At the free end of a crawler's track arm, this wheel returns the track between two plates that stand 26 mm either side of its mid-plane. It runs on two bearings, 12 x 24 x 6 mm, whose inner ends lie 7 mm from the mid-plane. The track's pitch is 32.48 mm, measured 4 mm outside its inner face; each pitch has a central tooth 16 mm wide and 4.5 mm high, and on each side a guide lug 6.5 mm long and 11 mm high that begins 15.5 mm from the mid-plane, one row 4.2 mm ahead and the other 4.2 mm behind. The radius may reach 55 mm. A drop can put 1,100 N on the wheel, amid mud and grit; we need 160 a year.

The lugs decide the diameter. A wheel wider than 31 mm needs notches for them, and these only stay in step if a whole number of pitches goes round. Ten pitches give 10 × 32.48 / 2π − 4 = 47.7 mm radius; eleven would also fit, at 52.9 mm, but make the arm's tip bigger and heavier.

The wheel is turned from 6061 bar, then web and notches are milled from each side.

- **Rim:** 42 mm wide, leaving 5 mm to each plate. A groove 20 mm wide and 5.5 mm deep lets the teeth pass.
- **Notches:** ten on each side, cut right through the rim beyond 15 mm from the mid-plane. They flare from 17 mm inside the rim to nearly 20 mm outside, so that the lugs roll in and out, and the two rows are turned apart to match the lugs' offset.
- **Hub:** 30 mm across, with a 24 mm seat at each end and a shoulder between them.
- **Web:** 3 mm thick, with six 18 mm holes that let mud out.

CAD program (CadQuery, mm):

```python
"""Tip wheel."""

import math
import cadquery as cq

BEARINGS = {"6901": (12, 24, 6)}
ROLLER_WIDTH = 30
CORD_LINE = 4
LUG_SHIFT = 4.2                                     # the two rows of lugs are staggered so that the mould opens
TIP_R, TIP_TEETH, TIP_WIDTH, TIP_RIM_R = 47.7, 10, 42, 40.2      # on the cord line its notches have the track's pitch, 32.48
TIP_NOTCH = (16, 20)                                # flared, so that the lugs roll in and out
GROOVE_WIDTH = 20
GROOVE_DEPTH = 5.5
TIP_BEARING_Z = 7
TIP_HUB_Z = TIP_BEARING_Z + BEARINGS["6901"][2]
HUB_R = 15
WEB = 3
EDGE = 0.5


def tip_wheel_blank():
    end, groove, seat = TIP_WIDTH / 2, GROOVE_WIDTH / 2, BEARINGS["6901"][1] / 2
    # upper half of the section, from the middle of the groove round to the bore
    upper = [
        (TIP_R - GROOVE_DEPTH, groove),
        (TIP_R, groove),
        (TIP_R, end - EDGE),
        (TIP_R - EDGE, end),
        (TIP_RIM_R + EDGE, end),
        (TIP_RIM_R, end - EDGE),
        (TIP_RIM_R, WEB / 2),
        (HUB_R, WEB / 2),
        (HUB_R, TIP_HUB_Z),
        (seat, TIP_HUB_Z),
        (seat, TIP_BEARING_Z),
        (seat - 2, TIP_BEARING_Z),
    ]
    lower = [(r, -z) for r, z in reversed(upper)]
    return cq.Workplane("XZ").polyline(upper + lower).close().revolve(360, (0, 0, 0), (0, 1, 0))


def make_tip_wheel():
    wheel = tip_wheel_blank()
    flank = [(TIP_RIM_R - 3, TIP_NOTCH[0] / 2), (TIP_R + 1, TIP_NOTCH[1] / 2)]
    outline = [(u, -v) for u, v in flank] + flank[::-1]
    for s in (1, -1):
        notch = (
            cq.Workplane("XY")
            .workplane(offset=s * ROLLER_WIDTH / 2)
            .polyline(outline)
            .close()
            .extrude(s * TIP_WIDTH)
        )
        start = s * math.degrees(LUG_SHIFT / (TIP_R + CORD_LINE))
        for k in range(TIP_TEETH):
            wheel = wheel.cut(notch.rotate((0, 0, 0), (0, 0, 1), start + 360 * k / TIP_TEETH))
    holes = (
        cq.Workplane("XY")
        .workplane(offset=-WEB / 2)
        .polarArray(54 / 2, 0, 360, 6)
        .circle(18 / 2)
        .extrude(WEB)
    )
    return wheel.cut(holes)        # lets mud out


result = make_tip_wheel()
```
